This plate closes a magnet's coil housing and carries coil, fixed pole and cord. The datum is the coil's axis at the housing's rear face; sizes are in mm.

The housing has a bore 86 across and 18 deep, and M6 threads on 84 × 72; its face reaches 50 below the axis and 51 above, and narrows upward from 104 to 101. Steel rings 10 across hold the plate 2.5 off that face, and so set the squeeze of a gasket 3 thick. The coil's bobbin has a 30 bore, and its rear end lies 19.5 inside. The pole screws in by M24 × 1.5, with a lock nut 36 across flats seated 8.5 behind the face. The cord's elbow has a soft oblong neck, 16.5 × 12.5 and 13 long, that must not turn. An M4 earth screw is needed inside.

The plate must lead the flux of a 22 pole into the housing. It takes 200 N knocks on the pole and 40 N m at the nut. Make 600 a year.

The plate is part of the magnetic circuit, so it must be iron. Ductile iron also stands the knocks, and one sand casting combines plate, hub and bosses.

Flux should not have to cross the 2.5 mm gap. A register 7 mm thick reaches 4.5 mm into the 86 mm bore with 0.15 mm of play. That gives some 1,100 mm² of close contact, nearly three times the pole's area.

A 36 mm hub runs forward to the bobbin and ends in a spigot 29.8 mm across and 8 mm long. The M24 thread is 22 mm long at the outer end; ahead of it the bore opens to 25 mm. Register, hub and thread are turned in one set-up, so the poles line up.

The flange is 100 × 96 mm and only 3 mm thick, since the rings carry the bolts' pull. Bosses 3 mm high seat nut and elbow, and make up the 13 mm that the neck needs. An oblong slot, 16 × 12 mm, squeezes the neck by 0.5 mm and stops the elbow from turning.

The model, in build123d:

```python
"""Backplate. z = 0 is its gasket face, 2.5 behind the housing's rear face, and z points to the rear, out of the housing.

Names in _U are places along the coil's axis, on which the housing's rear face is at 126. The plunger is the fixed pole.
"""

from math import radians, tan
from build123d import *

FOOT_THREAD, FOOT_PITCH = 6.35, 1.27  # 1/4-20 UNC, listed in the tables below but not used on this plate
DRAFT, EDGE_R, ROOT_R = 1, 3, 3
BOSS_DRAFT, BOSS_ROOT_R = 8, 2
PLATE_STOCK = 2
REAR_U = 126
CAVITY_U = 66
REGISTER_D, REGISTER_H, REGISTER_PLAY = 86, 7, 0.15  # centres the plunger and carries the flux
STUD_D = 10
STUD_PITCH = 1.5
EDGE_BREAK, CHAMFER = 0.5, 1
PLUNGER_D = 24
SQUEEZED_T = 2.5
COIL_U = CAVITY_U + SQUEEZED_T
COIL_L = 38
COIL_END_U = COIL_U + COIL_L
BOBBIN_BORE = 30
PLATE_W, PLATE_H, PLATE_T, PLATE_R = 100, 96, 3, 3
PLATE_U = REAR_U + SQUEEZED_T
PLATE_BOLTS = (84, 72)
SPOT_FACE_D, SPOT_FACE_H = 13, 0.3
NUT_BOSS_D, CORD_BOSS_D, PLATE_BOSS_H, PLATE_BOSS_DRAFT = 44, 25, 3, 15
HUB_D, HUB_L, HUB_BORE, HUB_THREAD_L = 36, PLATE_U - COIL_END_U, 25, 22
HUB_SPIGOT_D, HUB_SPIGOT = BOBBIN_BORE - 0.2, 8
CORD_AT = (-10, -31)
CORD_SLOT, CORD_LEAD_IN = (16, 12), 1  # oblong, so that the elbow can't turn
RELIEF_TURN = -55  # from straight down toward the side: the cord passes under the lower bolt, and leaves room for a socket
EARTH_AT = (30, 16)
EARTH_TAP = 5.5
M4, M5, M6, M8 = 4, 5, 6, 8
PITCH = {M4: 0.7, M5: 0.8, M6: 1, FOOT_THREAD: FOOT_PITCH, M8: 1.25, STUD_D: STUD_PITCH}
TAP_DRILL = {M4: 3.3, M5: 4.2, M6: 5, FOOT_THREAD: 5.1, M8: 6.8, STUD_D: 8.5}
TAP_MOUTH, TAP_ROOM, DRILL_POINT = 0.3, 3, 140  # chamfer, pitches drilled past a blind thread, degrees
CLEARANCE = {M4: 4.5, M5: 5.5, M6: 6.6, M8: 8.5}


def near(shapes, *points):
    """The vertices or edges whose middles lie nearest to the points."""
    return [min(shapes, key=lambda s: (s.center() - Vector(p)).length) for p in points]


def rounded(*corners):
    """An outline through corners (x, y) or (x, y, radius)."""
    with BuildSketch(mode=Mode.PRIVATE) as outline:
        with BuildLine():
            Polyline([c[:2] for c in corners], close=True)
        make_face()
        for corner in corners:
            if len(corner) == 3:
                fillet(near(outline.vertices(), corner[:2]), corner[2])
    return outline.sketch


def turned(*corners):
    """A half section (radius, z) to revolve."""
    return Plane.XZ * rounded(*corners)


def cast_boss(d, height, taper, root_r, edge_r):
    """A drafted boss on z = 0, with its root fillet."""
    foot, toe = d / 2, d / 2 + root_r
    with BuildPart(mode=Mode.PRIVATE) as boss:
        revolve(turned((0, -1), (toe, -1), (toe, 0), (foot, 0, root_r), (foot - height * tan(radians(taper)), height, edge_r), (0, height)), Axis.Z)
    return boss.part


def tapped_hole(d, depth):
    """The room of a tapped hole, along z from its countersunk mouth to the drill's point."""
    core, drilled = TAP_DRILL[d] / 2, depth + TAP_ROOM * PITCH[d]
    point = drilled + core / tan(radians(DRILL_POINT / 2))
    with BuildPart(mode=Mode.PRIVATE) as hole:
        revolve(turned((0, 0), (d / 2 + TAP_MOUTH, 0), (d / 2, TAP_MOUTH), (d / 2, depth), (core, depth), (core, drilled), (0, point)), Axis.Z)
    return hole.part


def backplate_casting():
    """The backplate as it is cast, drawn to both sides from the parting under its flange; z = 0 is the gasket face."""
    register, hub, disc = REGISTER_D / 2 + PLATE_STOCK, HUB_D / 2 + PLATE_STOCK, -REGISTER_H - PLATE_STOCK
    end, toe, slope = -HUB_L - HUB_SPIGOT - PLATE_STOCK, PLATE_H / 2 - EDGE_BREAK, tan(radians(2 * DRAFT))
    with BuildPart() as plate:
        with BuildSketch(Plane.XY.offset(-PLATE_STOCK)):
            RectangleRounded(PLATE_W, PLATE_H, PLATE_R)
        extrude(amount=PLATE_STOCK + PLATE_T, taper=2 * DRAFT)
        fillet(plate.edges().group_by(Axis.Z)[-1], CHAMFER)
        # Bosses for the lock nut and the cord, which run into each other
        with BuildSketch(Plane.XY.offset(PLATE_T)) as bosses:
            Circle(NUT_BOSS_D / 2)
            with Locations(CORD_AT):
                Circle(CORD_BOSS_D / 2)
            fillet(bosses.vertices().sort_by_distance(Vector(CORD_AT) / 2)[:2], ROOT_R)
        extrude(amount=PLATE_BOSS_H + PLATE_STOCK, taper=PLATE_BOSS_DRAFT)
        fillet(plate.faces().filter_by(Plane.XY).sort_by(Axis.Z)[1].inner_wires()[0].edges(), BOSS_ROOT_R)
        with Locations((0, 0, PLATE_T)), GridLocations(*PLATE_BOLTS, 2, 2):
            add(cast_boss(SPOT_FACE_D - 2 * BOSS_ROOT_R, PLATE_STOCK, BOSS_DRAFT, BOSS_ROOT_R, EDGE_BREAK / 2))
        # Register, and the hub that carries coil and plunger
        revolve(turned(
            (0, 0), (toe, 0), (toe, -PLATE_STOCK), (register + REGISTER_H * slope, -PLATE_STOCK, BOSS_ROOT_R), (register, disc, PLATE_STOCK),
            (hub + (disc - end) * slope, disc, ROOT_R), (hub, end, EDGE_R), (0, end)), Axis.Z)
    return plate.part


register, hub, spigot, bore, thread = (REGISTER_D - REGISTER_PLAY) / 2, HUB_D / 2, HUB_SPIGOT_D / 2, HUB_BORE / 2, PLUNGER_D / 2
end, top = -HUB_L - HUB_SPIGOT, PLATE_T + PLATE_BOSS_H
with BuildPart() as plate:
    add(backplate_casting())
    # Turned: the coil's spigot and shoulder, hub, register, gasket face and the plunger's thread
    revolve(turned(
        (bore, end), (spigot - EDGE_BREAK, end), (spigot, end + CHAMFER), (spigot, -HUB_L), (hub - EDGE_BREAK, -HUB_L), (hub, EDGE_BREAK - HUB_L),
        (hub, -REGISTER_H), (register - EDGE_BREAK, -REGISTER_H), (register, EDGE_BREAK - REGISTER_H), (register, 0), (PLATE_W, 0), (PLATE_W, top),
        (bore, top), (thread, top - EDGE_BREAK), (thread, top - HUB_THREAD_L), (bore, top - HUB_THREAD_L - EDGE_BREAK)), Axis.Z, mode=Mode.INTERSECT)
    with Locations((0, 0, PLATE_T)), GridLocations(*PLATE_BOLTS, 2, 2):
        CounterBoreHole(CLEARANCE[M6] / 2, SPOT_FACE_D / 2, SPOT_FACE_H)
    with BuildSketch(Pos(*CORD_AT, top)):
        SlotOverall(*CORD_SLOT, rotation=RELIEF_TURN)
    extrude(amount=-top - REGISTER_H, mode=Mode.SUBTRACT)
    chamfer(plate.edges(Select.LAST).group_by(Axis.Z)[-1], CORD_LEAD_IN)
    with Locations((*EARTH_AT, -REGISTER_H)):
        add(tapped_hole(M4, EARTH_TAP), mode=Mode.SUBTRACT)

result = plate.part
```
